Frame of a pluggable fibre module, 200,000 a year, 0 to 70 °C. In mm: y back from its face, z up from the shell's underside, x from the centre.
- Cage: its mouth stops the module at y 9. Behind that, a 0.15 shell (13.4 x 8.5 outside) slides on from the rear. Its lips hang at x ±5.2 to z 7.4, from y 22.9; its side catches end at y 43.25, z 1.4 to 3.0. A spring tongue from its floor passes under the frame to y 0.4; its head is 10.7 wide, its underside at z -1.6.
- Two LC plugs: x ±3.125, z 3.35, latch shoulders at y 2.8.
- Two optical barrels on those axes: 3.2 necks, y 12.2 to 13.4, between 4.9 flanges; 5.9 behind. Each is pushed back with 5 N. An 11.2 wide yoke closes them from below.
- Wire handle, 0.9: pivot y 1.6, z -0.1; swings 100°. Its 2.0 grip shuts at y 3.1, z 9.6.
- Latch lever: 1.5 rods, 10 over the ends, y 5.9, z -0.4; 90 N rearward. Its 4.0 wide tail runs back to y 14.3 and tips up by 7.4°.
- Board: 11.6 wide, top at z 3.25, M1.6 screw at y 40.5. A 0.4 W chip at x -1.7, y 34 carries a 2.0 pad from z 4.15.

The frame must carry 90 N, screen, and lead heat away, with deep square plug bays that no cutter reaches. I die cast it in zinc and plate it with nickel. A front slide forms the bays; everything else opens up or down.

- The barrels' front flanges bear on a 1.1 saddle wall at y 12.2, so plug forces stop there.
- The rods lie in 1.6 slots, walled in front and behind. After assembly the mouths are staked to a 0.9 gap, which a 1.5 rod can't pass.
- The outer ends of the same blocks stop the module at the cage's mouth.
- Lugs 1.0 apart guide the handle's wire. Shoulders beside them end its swing, and a 0.3 radius pip holds the grip shut.
- A pedestal reaches down to z 5.85 and squeezes the pad by 0.3.
- Posts locate the board and give the shell's catches an edge at y 43.4.

The nose's side walls are only about 0.5 thick from the face to y 1.9, and above z 7.3, to clear the handle's arms. Elsewhere they are about 1.3.

The model, in FreeCAD:

```python
"""Body. The casting, with the mouths of its seats staked in under the rocker's rods"""

import FreeCAD as App
import Part
from FreeCAD import Vector
from math import atan2, cos, radians, tan

WIDTH, HEIGHT, LENGTH = 13.4, 8.5, 56.5
NOSE_W = 13.7
STOP_Y = 9.0
HOOK_Y = STOP_Y + 2.5
FLOOR_END, BOARD_END = HOOK_Y + 34.6, HOOK_Y + 41.8
BOARD_Z = 2.25
BOARD_T = 1.0
BOARD_TOP = BOARD_Z + BOARD_T
BEAM_Z = BOARD_TOP + 2.0  # the shoulder over the connector
PORT_PITCH, BAY, KEY_W, LEVER_W = 6.25, 4.75, 3.7, 3.0
FERRULE_DEPTH = 4.05
LATCH_Y, AXIS_Z = 2.8, 3.35
BARREL_Y, BAY_Z = LATCH_Y + 10 - FERRULE_DEPTH, AXIS_Z - BAY / 2
PORTS = [(side * PORT_PITCH / 2, AXIS_Z) for side in (-1, 1)]
FLANGE_D = 4.9
FLANGE_AT = 2.75
FLANGE_T = 0.7
NECK_D, NECK_L = 3.2, 1.2
NECK_AT = FLANGE_AT + FLANGE_T
RIM_T = 0.2
FOCUS_AT = 5.7
FOCUS_L = 1.8
RECEPTACLE_L = 6.8
LASER_FOCUS, ISOLATOR_SHIFT = 5.8, 0.3  # the laser's focus lies on the stub's face; the isolator's plates move it outward
HOLDER_AT = FOCUS_AT + FOCUS_L
HOLDER_L = RECEPTACLE_L + RIM_T + LASER_FOCUS + ISOLATOR_SHIFT - HOLDER_AT
LASER_AT = HOLDER_AT + HOLDER_L
LASER_T = 1.2
DRAFT, BAY_DRAFT, PARTING = 1, 0.3, 7.3
FACE_W, BELLY_Z, RAIL_Z, SHOULDER_Z, NOSE_TOP = 12.1, 0.35, 6.35, 7.95, 8.6
SCOOP_Y, SCOOP_R, NICK_H, NICK_L, WEB_W = 1.8, 1.1, 1.1, 1.5, 0.6
BRIDGE_Y, BRIDGE_END, BRIDGE_W, BRIDGE_Z, BRIDGE_TOP = 3.9, 7.3, 11.4, 8.15, 9.0
CEILING_Y, CEILING_Z = 9.4, 7.45
NOTCH_Y, NOTCH_W, WINDOW_Y, WINDOW_W, WINDOW_TOP = 5.5, 5.0, 8.7, 11.4, 2.55
BODY_L, GROOVE_Y, PLATEAU_W, GROOVE_W, RIB_R, LABEL_Z = 56.3, 21.3, 9.6, 0.7, 0.45, 8.1
PLAY = 0.05
BAY_L, SADDLE_Y, SADDLE_T = BARREL_Y + FLANGE_AT - 2 * PLAY, BARREL_Y + NECK_AT, NECK_L - 2 * PLAY  # the flanges bear on the saddles
POCKET_D, POCKET_END, ROOF_Z, TRAY_W, TROUGH_W = 6.3, 25.0, 7.1, 10.3, 8.0
POST_YS, POST_L, POST_W = (31.0, 44.6), 2.4, 1.2
BOSS_Y, BOSS_D, THREAD_D, THREAD_L, TAP_DRILL, DRILL_L = 40.5, 3.4, 1.6, 3.55, 1.25, 4.1
LUG_X, LUG_W, LUG_L, LUG_Z = 3.15, 2.1, 3.2, -1.1
SEAT_X, SEAT_Y, SEAT_Z = 3.05, 4.2, -1.3
STAKE_X, STAKE_L, STAKE_GAP = 4.1, 1.8, 0.9
PIP_Y, PIP_R, PIP_W = 2.25, 0.3, 2.8  # the bail's detent
T = 0.15
BEND_R = 4 * T
WING_Y = 17.7
FINGER_X, FINGER_W, FINGER_SLOT, FINGER_ROOT, FINGER_TIP = 2.65, 1.9, 0.55, 15.9, 10.1
HEAD_W = 10.7
SHANK_W, DECK_Z, FOOT_Z = WIDTH - 2 * (T + PLAY), HEIGHT - T - PLAY, T + PLAY
WIRE_D = 0.9
ARM_OFFSET = 2.15
ARM_SAG = 0.2
BAIL_Y, BAIL_Z, BAIL_SWING = 1.6, BELLY_Z - WIRE_D / 2, 100  # the swing ends 3 degrees past the crank's dead centre
ROD_D, ROD_SPAN = 1.5, 10.0
ROCKER_Y = 5.9
ROCKER_Z = BELLY_Z - ROD_D / 2
LASER_Y = BARREL_Y + LASER_AT + LASER_T
CHIP_X, CHIP_Y, CHIP_W, CHIP_H, PAD_T, PAD_SQUEEZE = -1.7, 34.0, 4.0, 0.9, 2.0, 0.3
PEDESTAL_Z = BOARD_TOP + CHIP_H + PAD_T - PAD_SQUEEZE


def outline(z, x0, x1, y0, y1, left=0, right=0):
    """Draws a rectangle at height z, with rounded corners on the sides given a radius."""
    corners = [Vector(x0, y0, z), Vector(x1, y0, z), Vector(x1, y1, z), Vector(x0, y1, z)]
    radii = [left, right, right, left]
    ends = []
    for i, (corner, r) in enumerate(zip(corners, radii)):
        before = corner + (corners[i - 1] - corner).normalize() * r
        after = corner + (corners[(i + 1) % 4] - corner).normalize() * r
        ends.append((before, after))
    edges = []
    for i, (corner, r) in enumerate(zip(corners, radii)):
        before, after = ends[i]
        edges.append(Part.LineSegment(ends[i - 1][1], before).toShape())
        if r:
            centre = before + after - corner
            middle = centre + (corner - centre).normalize() * r
            edges.append(Part.Arc(before, middle, after).toShape())
    return Part.Wire(edges)


def plan(z, width, y0, y1, height, taper, xs=(0,), radii=(0, 0)):
    """Raises rectangles from height z, one about each x, narrowing by the taper."""
    solids = []
    for x in xs:
        sections = []
        for level, inset in ((z, 0), (z + height, abs(height) * tan(radians(taper)))):
            left, right = [r - inset if r else 0 for r in radii]
            sections.append(
                outline(level, x - width / 2 + inset, x + width / 2 - inset, y0 + inset, y1 - inset, left, right)
            )
        solids.append(Part.makeLoft(sections, True, True))
    return Part.Compound(solids)


def front(width, z0, z1, length, xs, radius=0):
    """Runs rectangles back from the nose's face, one about each x."""
    solids = plan(0, width, z0, z1, -length, BAY_DRAFT, xs, (radius, radius))
    return solids.rotated(Vector(0, 0, 0), Vector(1, 0, 0), 90)


def prism(x, width, points):
    """Extrudes a side view, given as (y, z), from x along X."""
    corners = [Vector(x, y, z) for y, z in points]
    return Part.Face(Part.makePolygon(corners + corners[:1])).extrude(Vector(width, 0, 0))


def ridges(shape, z):
    """Finds the edges that run along Y at height z."""
    return [
        e for e in shape.Edges
        if abs(e.CenterOfMass.z - z) < 0.01 and abs(e.tangentAt(e.FirstParameter).y) > 0.99999
    ]


def both(x):
    return (-x, x)


def make_bays():
    """The room of the two LC plugs and the nose's face."""
    xs = both(PORT_PITCH / 2)
    bays = front(BAY, BAY_Z, BAY_Z + BAY, BAY_L, xs, 0.2).multiFuse([
        front(KEY_W, AXIS_Z, SHOULDER_Z, BAY_L, xs),
        front(BAY, RAIL_Z, SHOULDER_Z, BRIDGE_END, xs),  # channels for the plugs' latch wings
        front(LEVER_W, RAIL_Z, BRIDGE_Z, BAY_L, xs),  # room for the latches' arms
    ])
    # the ceiling falls less steeply than the arms
    ceiling = prism(-WIDTH, 2 * WIDTH, [
        (BRIDGE_Y, BRIDGE_Z), (CEILING_Y, CEILING_Z), (BAY_L + 1, CEILING_Z - PLAY), (BAY_L + 1, BRIDGE_Z),
    ])
    # the face, scooped back above the rails
    scoop_z = RAIL_Z + SCOOP_Y * tan(radians(BAY_DRAFT))
    face = prism(-NOSE_W / 2, NOSE_W, [
        (-1, -2), (0, -2), (0, RAIL_Z), (SCOOP_Y, scoop_z), (SCOOP_Y, BRIDGE_TOP + 1), (-1, BRIDGE_TOP + 1),
    ])
    corner = Vector(0, SCOOP_Y, scoop_z)
    face = face.makeFillet(SCOOP_R, [e for e in face.Edges if (e.CenterOfMass - corner).Length < 0.01])
    return bays.cut(ceiling).multiFuse([
        front(LEVER_W, RAIL_Z + 1, BRIDGE_TOP + 1, BRIDGE_Y, xs),  # slots for the plugs' levers
        front((NOSE_W - WEB_W) / 2, BAY_Z, BAY_Z + NICK_H, NICK_L, both((NOSE_W + WEB_W) / 4), 0.2),  # nicks at the walls' feet
        face,
    ])


def make_casting():
    wall_x, slot, saddle_end = (TRAY_W + POST_W) / 2, WIRE_D / 2 + PLAY, SADDLE_Y + SADDLE_T

    # Under the parting: nose, saddle block, roof beams and the tray's walls
    body = plan(PARTING, FACE_W, -0.5, BRIDGE_END, BELLY_Z - PARTING, DRAFT / 2)
    body = body.fuse(plan(PARTING, NOSE_W, SCOOP_Y + PLAY, STOP_Y, BELLY_Z - PARTING, DRAFT))
    body = body.fuse(plan(PARTING, SHANK_W, WINDOW_Y, saddle_end, FOOT_Z - PARTING, DRAFT / 2))
    body = body.fuse(plan(PARTING, SHANK_W, STOP_Y, BODY_L, BEAM_Z - PARTING, DRAFT / 2))
    body = body.fuse(plan(PARTING, SHANK_W, POST_YS[0] - POST_L / 2 - 0.2, FLOOR_END, BOARD_TOP - PARTING, DRAFT / 2))

    # Over the parting: the deck with its grooves and recesses, collar, nose and bridge
    flare = (DECK_Z - PARTING) * tan(radians(2 * DRAFT))  # the grooves widen upward
    grooves = plan(
        DECK_Z, GROOVE_W + 2 * flare, GROOVE_Y - flare, LENGTH + flare, PARTING - DECK_Z, 2 * DRAFT,
        both((PLATEAU_W + GROOVE_W) / 2),
    )
    deck = plan(PARTING, SHANK_W, BRIDGE_END, BODY_L, DECK_Z - PARTING, 2 * DRAFT).cut(grooves)
    deck = deck.makeFillet(RIB_R, [e for e in ridges(deck, DECK_Z) if abs(e.CenterOfMass.x) > PLATEAU_W / 2])
    label_w, label_y = PLATEAU_W + GROOVE_W, WING_Y - 0.4
    deck = deck.cut(Part.makeBox(label_w, LENGTH - label_y, 1, Vector(-label_w / 2, label_y, LABEL_Z)))
    deck = deck.cut(
        plan(DECK_Z, FINGER_W + 2 * FINGER_SLOT, FINGER_TIP - FINGER_SLOT, FINGER_ROOT, -0.25, 5, both(FINGER_X))
    )
    collar = plan(PARTING, WIDTH, BRIDGE_END - 0.5, STOP_Y, HEIGHT - PARTING, DRAFT)
    collar = collar.makeFillet(BEND_R + T, ridges(collar, HEIGHT))
    top = deck.fuse(collar).fuse(plan(PARTING, FACE_W, -0.5, BRIDGE_END, NOSE_TOP - PARTING, DRAFT))
    top = top.makeChamfer(0.15, ridges(top, NOSE_TOP))  # centres the bail as it shuts
    top = top.fuse(plan(NOSE_TOP, BRIDGE_W, BRIDGE_Y, BRIDGE_END - 0.1, BRIDGE_TOP - NOSE_TOP, 2 * DRAFT))
    body = body.fuse(top)

    # LC bays, and the windows in which the plugs' latches spring up
    body = body.cut(make_bays())
    body = body.cut(plan(NOSE_TOP, BAY - 0.1, LATCH_Y, BRIDGE_Y, -1, DRAFT, both(PORT_PITCH / 2)))
    # the bail springs by 0.2 as its grip snaps over this pip, at about 5 N
    body = body.fuse(Part.makeCylinder(PIP_R, PIP_W, Vector(-PIP_W / 2, PIP_Y, NOSE_TOP), Vector(1, 0, 0)))

    # Lugs round the bail's bar, and the shoulders that stop its swing
    for y0, y1 in ((0, BAIL_Y - slot), (BAIL_Y + slot, LUG_L)):
        lugs = plan(BELLY_Z, LUG_W, y0, y1, LUG_Z - BELLY_Z, DRAFT, both(LUG_X + LUG_W / 2))
        body = body.fuse(lugs.makeFillet(0.25, ridges(lugs, LUG_Z)))
    lean = radians(BAIL_SWING - 90) + atan2(ARM_SAG, ARM_OFFSET)
    stop = [(BAIL_Y + WIRE_D / 2 / cos(lean) + (BAIL_Z - z) * tan(lean), z) for z in (BELLY_Z, SEAT_Z)]
    for x in (-WIDTH / 2, FACE_W / 2):
        body = body.fuse(prism(x, (WIDTH - FACE_W) / 2, [*stop, (ROCKER_Y, SEAT_Z), (ROCKER_Y, BELLY_Z)]))

    # Seats of the rocker's rods, shut in front and behind; their rear faces stop the module at the cage's mouth
    flare = (BELLY_Z - SEAT_Z) * tan(radians(DRAFT / 2))  # the seats widen toward their mouths
    reach = ROD_D / 2 + PLAY + flare
    # ramp for the tongue's head as the cover slides on
    ramp = prism(-HEAD_W / 2 - 0.2, HEAD_W + 0.4, [(ROCKER_Y + ROD_D, SEAT_Z), (WINDOW_Y, SEAT_Z), (WINDOW_Y, -0.3)])
    body = body.fuse(
        plan(BELLY_Z, WIDTH / 2 - SEAT_X, SEAT_Y, STOP_Y, SEAT_Z - BELLY_Z, DRAFT, both(WIDTH / 4 + SEAT_X / 2))
    )
    body = body.cut(
        plan(SEAT_Z, ROD_SPAN + 0.3 + 2 * flare, ROCKER_Y - reach, ROCKER_Y + reach, BELLY_Z - SEAT_Z, DRAFT / 2)
    )
    body = body.cut(ramp)

    # The floor is open for the rocker's tail and for the barrels to go in
    body = body.cut(plan(-1, NOTCH_W, NOTCH_Y, BAY_L, WINDOW_TOP + 1, DRAFT, radii=(0.5, 0.5)))
    body = body.cut(plan(SEAT_Z, WINDOW_W, WINDOW_Y - PLAY, GROOVE_Y, WINDOW_TOP - SEAT_Z, DRAFT / 2))
    body = body.cut(plan(-1, WINDOW_W, SADDLE_Y - 0.1, GROOVE_Y, AXIS_Z + 1, DRAFT / 2))

    # Saddles for the barrels' flanges and necks, and room for the cans and their flex circuits
    for x, z in PORTS:
        for d, drop, y0, y1 in ((FLANGE_D + 2 * PLAY, 0, BAY_L, SADDLE_Y), (NECK_D + 2 * PLAY, PLAY, SADDLE_Y, saddle_end + 1)):
            left, right = Vector(x - d / 2, y0, z - drop), Vector(x + d / 2, y0, z - drop)
            down = Vector(0, 0, -AXIS_Z)
            arch = Part.Wire([
                Part.LineSegment(left + down, left).toShape(),
                Part.Arc(left, Vector(x, y0, z - drop + d / 2), right).toShape(),
                Part.LineSegment(right, right + down).toShape(),
                Part.LineSegment(right + down, left + down).toShape(),
            ])
            body = body.cut(Part.Face(arch).extrude(Vector(0, y1 - y0, 0)))
        body = body.cut(
            Part.makeCylinder(POCKET_D / 2, POCKET_END - saddle_end, Vector(x, saddle_end, z), Vector(0, 1, 0))
        )

    # Tray, posts, the pedestal over the laser driver, and the screw's boss
    body = body.cut(plan(BOARD_TOP, TRAY_W, POCKET_END, BOARD_END, BEAM_Z - BOARD_TOP, DRAFT))
    body = body.cut(plan(BEAM_Z, TROUGH_W, LASER_Y, BODY_L - 1, ROOF_Z - BEAM_Z, 5, radii=(1, 1)))
    for x, radii in ((-wall_x, (0, 0.5)), (wall_x, (0.5, 0))):
        for y in POST_YS:
            body = body.fuse(
                plan(BOARD_TOP, POST_W, y - POST_L / 2, y + POST_L / 2, FOOT_Z - BOARD_TOP, DRAFT, (x,), radii)
            )
    pedestal = plan(
        ROOF_Z, CHIP_W + 0.6, CHIP_Y - CHIP_W / 2 - 0.3, CHIP_Y + CHIP_W / 2 + 0.3, PEDESTAL_Z - ROOF_Z, 5,
        (CHIP_X,), (0.5, 0.5),
    )
    foot = Vector(0, BOSS_Y, BOARD_TOP)
    boss = Part.makeCone(BOSS_D / 2, BOSS_D / 2 + 0.15, ROOF_Z - BOARD_TOP, foot)
    thread = Part.makeCylinder(THREAD_D / 2, THREAD_L, foot).multiFuse([
        Part.makeCylinder(TAP_DRILL / 2, DRILL_L, foot),
        Part.makeCone(TAP_DRILL / 2, 0, 0.3 * TAP_DRILL, foot + Vector(0, 0, DRILL_L)),
    ])
    body = body.fuse(pedestal).fuse(boss).cut(thread)

    # Feet bevelled to clear the cover's bends
    for x in both(WIDTH / 2 - T):
        bevel = Part.makePolygon([
            Vector(x + BEND_R, STOP_Y, T),
            Vector(x, STOP_Y, T + BEND_R),
            Vector(x - BEND_R, STOP_Y, T),
            Vector(x, STOP_Y, T - BEND_R),
            Vector(x + BEND_R, STOP_Y, T),
        ])
        body = body.cut(Part.Face(bevel).extrude(Vector(0, LENGTH - STOP_Y, 0)))
    return body


body = make_casting()
corner = (ROD_D / 2 + PLAY) / cos(radians(45))
inner, outer = STAKE_GAP / 2, (ROD_D + 0.3) / 2
stake = [(inner, SEAT_Z), (outer, SEAT_Z), (outer, ROCKER_Z - corner + outer), (inner, ROCKER_Z - corner + inner)]
for x in both(STAKE_X):
    for side in (-1, 1):
        body = body.fuse(prism(x - STAKE_L / 2, STAKE_L, [(ROCKER_Y + side * y, z) for y, z in stake]))

result = body.removeSplitter()
Part.show(result)
```
